A cargo drone needs a tank for at least 150 L of jet fuel, 24 a year, lying on steel beams under its gearbox and held down by two straps across its top. With x aft from the mast and z up, the beams' top is at z = 1083, posts at x = −722 and stops at x = 130 bound it lengthwise, upright tubes leave 630 mm between them, and the space above is free to z = 1440, where an oil hose passes. Six fittings sit on weld-on plastic bosses with 22 mm spigots: two feeds that must not both run dry when the drone tilts, a drain over a belly opening at x = 64, y = 235, a filler on the aft end, a vent, and a level sender that reaches 330 mm down from the top face; flight loads reach 2.5 g.

I make the tank in HDPE, which resists jet fuel and welds to the bosses. Rotational moulding gives a closed hollow body from a simple mould, which suits 24 a year.

The length is set by posts and stops, which stand 852 mm apart. A tank that filled that length might not go in: a moulding of this size comes out some millimetres long or short, and HDPE grows another 4 mm over 30 °C. So the tank is 840 mm long, which leaves a 6 mm gap at each end. I ask the frame's designer to fill it with soft nitrile foam, 6 mm thick, glued to the posts and stops, and to the sawn ends of the two rails that lie on the posts: the tank's ends bulge under load too, and those edges would chafe the front one. At 606 mm wide it clears the upright tubes by 12 mm on each side. The 338 mm height lets the level sender end 3 mm above the inner floor, so it reads almost to empty. With a 5 mm wall the cell holds about 161 L.

The fuel's pressure sets the wall. At 2.5 g a full tank has 6.5 kPa at the foot of its sides. A strip of side wall 328 mm high, held at top and bottom, then bends with 0.0065 × 328² / 20 = 35 N mm per mm of width, which is 8 MPa in 5 mm; HDPE yields at about 25 MPa and creeps well below that. A 3.5 mm wall would be at 17 MPa, and would bulge about 14 mm even at rest, more than the 12 mm gap to the tubes; the 5 mm wall bulges 5 mm at rest. At 2.5 g it still bulges 12 mm, which is the whole gap, and creep adds to that, so the wall will come to lean on the upright tubes, and in time on the frame's sloping tubes beside the tank, which stand only 2.5 mm further out. I ask the frame's designer for 10 mm strips of the same nitrile foam on the sides of all these tubes that face the tank, or the steel will chafe it.

All edges have a 35 mm radius. The plastic flows evenly round them in the mould, and the straps can bend over them without a sharp crease.

The two feeds are in the floor at opposite corners, so fuel that runs to one end or side still covers one of them. Fuel that runs to the front port or the aft starboard corner can leave both: at a tilt of 15° that way they run dry with about 11 L in the tank. Two feeds can't cure this, so I count the last 12 L as unusable, and more if the drone is to tilt further; of the 161 L, about 149 L can be burned. I ask the fuel system's designer to set the gauge's zero at these 12 L before the drone flies. Each boss gets a plain 22 mm hole.

There are no baffles, so sloshing has to be tested in flight.

CAD program (FreeCAD, mm):

```python
"""Fuel cell. The origin is the middle of its underside, which lies at x = -296, y = 0, z = 1083 from the brief's datum; x points aft, y to starboard and z up."""

import FreeCAD as App
import Part
from FreeCAD import Vector

X = Vector(1, 0, 0)
Z = Vector(0, 0, 1)


def drill_form(at, way, d, depth):
    """A hole into the face at a point, whose outward normal is way."""
    top = 2
    return Part.makeCylinder(d / 2, depth + top, Vector(*at) + way * top, -way)


DRAIN_AT = (64, 235)
TANK_X, TANK_L, TANK_W, TANK_H, TANK_R, TANK_WALL = -296, 840, 606, 338, 35, 5  # the length leaves 6 mm for foam at each end
TANK_PORTS = {"aft feed": ((360, -235, 0), -Z), "front feed": ((-324, 235, 0), -Z), "drain": ((DRAIN_AT[0] - TANK_X, DRAIN_AT[1], 0), -Z), "refuel": ((TANK_L / 2, -150, 60), X),
              "vent": ((-250, 0, TANK_H), Z), "gauge": ((0, -60, TANK_H), Z)}
TANK_HOLE_D = 22


def tank_form(inset):
    box = Part.makeBox(TANK_L - 2 * inset, TANK_W - 2 * inset, TANK_H - 2 * inset, Vector(inset - TANK_L / 2, inset - TANK_W / 2, inset))
    return box.makeFillet(TANK_R - inset, box.Edges)


tank = tank_form(0).cut(tank_form(TANK_WALL))
for at, way in TANK_PORTS.values():
    tank = tank.cut(drill_form(at, way, TANK_HOLE_D, TANK_WALL + 0.5))

result = tank
Part.show(result)
```
